A shallow tray gathers gas from three battery cells, and this piece shuts it. The tray's opening is 45.5 × 132 mm with corners cut 6.6 mm along each side; a flat land for welding runs round its floor, 4.7 mm below its top edge, the datum. In the centre, a holder with a 17 mm flange is to be welded on at 1.5 mm below the datum. It carries a porous flame arrester, 12 mm across, with its top face 2.5 below. All gas must pass that disc and leave at one long side, with no joint that could bypass it. Acid spits up through 4 mm drains 47.15 mm to either side of the centre, in cups 17 mm wide, and must be caught down to 10 mm below the datum. A million a year, in acid mist.

The gas path decides the shape. A separate channel would add a joint beside the disc, so the outlet, 4 × 2 mm, is cored inside the lid by a side pin, from over the disc to the edge. A rib under the 2.3 mm plate gives the passage its floor.

PP suits the acid and ultrasonic welding. A skirt 1.2 mm thick reaches 4.7 down to the tray's land, with 0.2 mm of room to the wall, which locates it. A round land, 16 mm across, meets the holder 1.5 below the datum. Inside it, a spigot 11.6 mm across reaches down to the disc's rim and leaves the disc's middle open.

Both welds hold back gas that has not passed the disc, so they must be tight all round. Flat faces melt unevenly and can't be relied on to seal in PP, and a leak at either would let gas out past the flame arrester. So an unbroken pointed ridge, 0.5 mm high and 0.6 wide at its base, runs along the middle of the skirt's foot as an energy director, and another on the round land, in a ring 14 mm across. The ridges melt in welding, which lets the foot and the land down to their seats.

Over each outer drain hangs a bell, 11 mm across and 10.7 long. Spray hits its inside and falls back, while gas passes under its edge and up the cup.

CAD program (OpenSCAD, mm):

```openscad
// Vent lid.

$fn = 96;
eps = 0.01;

DRAFT = 1;
RIB_DRAFT = 0.5;
CASE_L = 286;
CELLS = 6;
WALL = 2.2;
PARTITION = 1.3;
CELL_PITCH = (CASE_L - 2 * WALL + PARTITION) / CELLS;
VENT_W = 48.5;
VENT_L = 135;
VENT_CORNER = 7.5;
VENT_NECK = 1.5;
VENT_H = 7.7;
LID_T = 2.3;
LID_IN = 1.7;
LID_DRAFT = 10;
LID_R = 0.5;
VENT_WALL = 1.5;
THIN = 1.2;
VENT_PLAY = 0.2;
VENT_FLOOR = VENT_NECK + VENT_WALL;
BAFFLE_D = 11;
BAFFLE_Z = -3;
DISC_D = 12;
DISC_LAND = 1.2;
OUTLET_W = 4;
OUTLET_H = 2;
OUTLET_Z = 0.4;
HOLDER_D = 17;
HOLDER_TOP = 6.2;
DISC_TOP = 5.2;
RIDGE_W = 0.6;
RIDGE_H = 0.5;
RIDGE_D = 14;

SKIRT_H = VENT_H - VENT_FLOOR;
BAFFLE_H = VENT_H - BAFFLE_Z;
HOLDER_H = VENT_H - HOLDER_TOP;
SPIGOT_H = VENT_H - DISC_TOP;

// How far a drafted face leans over a height.
function run(height, angle) = height * tan(angle);

// The vent cap's outline with its cut corners, drawn in by inset.
module vent_plan(inset) {
    x = VENT_W / 2 - inset;
    y = VENT_L / 2 - inset;
    c = VENT_CORNER - inset + run(inset, 22.5);
    polygon([
        [x, y - c], [x - c, y], [c - x, y], [-x, y - c],
        [-x, c - y], [c - x, -y], [x - c, -y], [x, c - y]
    ]);
}

// A thin slice of the outline, standing on z.
module slice(inset, z) {
    translate([0, 0, z])
        linear_extrude(eps)
            vent_plan(inset);
}

// The plate with its rounded top edge, and the block of the skirt below it.
module lid_body() {
    arc_z = LID_T - LID_R;
    arc_in = LID_IN + run(arc_z, LID_DRAFT) + LID_R / cos(LID_DRAFT);
    steps = 12;
    hull() {
        slice(LID_IN + run(SKIRT_H, DRAFT), -SKIRT_H);
        slice(LID_IN, -eps);
        for (i = [0 : steps]) {
            a = LID_DRAFT + (90 - LID_DRAFT) * i / steps;
            slice(arc_in - LID_R * cos(a), arc_z + LID_R * sin(a) - eps);
        }
    }
}

module skirt_cavity() {
    hull() {
        slice(LID_IN + THIN, -eps);
        slice(LID_IN + THIN - run(SKIRT_H + eps, DRAFT), -SKIRT_H - eps);
    }
}

// The energy director along the middle of the skirt's foot; its two slopes cross at the point.
module skirt_ridge() {
    mid = LID_IN + THIN / 2;
    half = RIDGE_W / 2;
    difference() {
        hull() {
            slice(mid - half, -SKIRT_H);
            slice(mid + half, -SKIRT_H - 2 * RIDGE_H);
        }
        hull() {
            slice(mid + half, -SKIRT_H + eps);
            slice(mid - half, -SKIRT_H - 2 * RIDGE_H - eps);
        }
    }
}

// The energy director on the holder's weld land.
module land_ridge() {
    r = RIDGE_D / 2;
    half = RIDGE_W / 2;
    rotate_extrude()
        polygon([
            [r - half, -HOLDER_H], [r, -HOLDER_H - RIDGE_H], [r + half, -HOLDER_H],
            [r + half, eps - HOLDER_H], [r - half, eps - HOLDER_H]
        ]);
}

module baffle() {
    r = BAFFLE_D / 2;
    lean = run(BAFFLE_H, DRAFT);
    rotate_extrude()
        polygon([
            [r - THIN + lean, -BAFFLE_H], [r - lean, -BAFFLE_H],
            [r, 0], [r, eps], [r - THIN, eps], [r - THIN, 0]
        ]);
}

// cored in the lid from over the disc to its edge, so that no joint lets gas past the disc
module outlet() {
    length = VENT_W / 2 - DISC_D / 3;
    r = OUTLET_H / 2;
    hull()
        for (side = [-1, 1])
            translate([-VENT_W / 2, side * (OUTLET_W - OUTLET_H) / 2, OUTLET_Z])
                rotate([0, 90, 0])
                    cylinder(h = length, r1 = r, r2 = r - run(length, RIB_DRAFT));
}

difference() {
    union() {
        // the skirt is located by the body's wall and welded to its floor
        difference() {
            lid_body();
            skirt_cavity();
        }

        // unbroken ridges that melt to seal the two welds
        skirt_ridge();
        land_ridge();

        // the holder's weld land and the outlet's rib
        translate([0, 0, -HOLDER_H])
            linear_extrude(HOLDER_H + eps) {
                rib_l = VENT_W / 2 - LID_IN - THIN / 2;
                circle(HOLDER_D / 2 - 0.5);
                translate([-rib_l, -(OUTLET_W + 2) / 2])
                    square([rib_l, OUTLET_W + 2]);
            }

        // a bell over each outer drain catches the spray
        for (side = [-1, 1])
            translate([0, side * CELL_PITCH, 0])
                baffle();

        // spigot over the disc's rim
        translate([0, 0, -SPIGOT_H])
            cylinder(h = SPIGOT_H + eps, r = DISC_D / 2 - VENT_PLAY);
    }

    translate([0, 0, -SPIGOT_H - eps])
        cylinder(h = SPIGOT_H + eps, r = DISC_D / 2 - DISC_LAND);

    outlet();
}
```
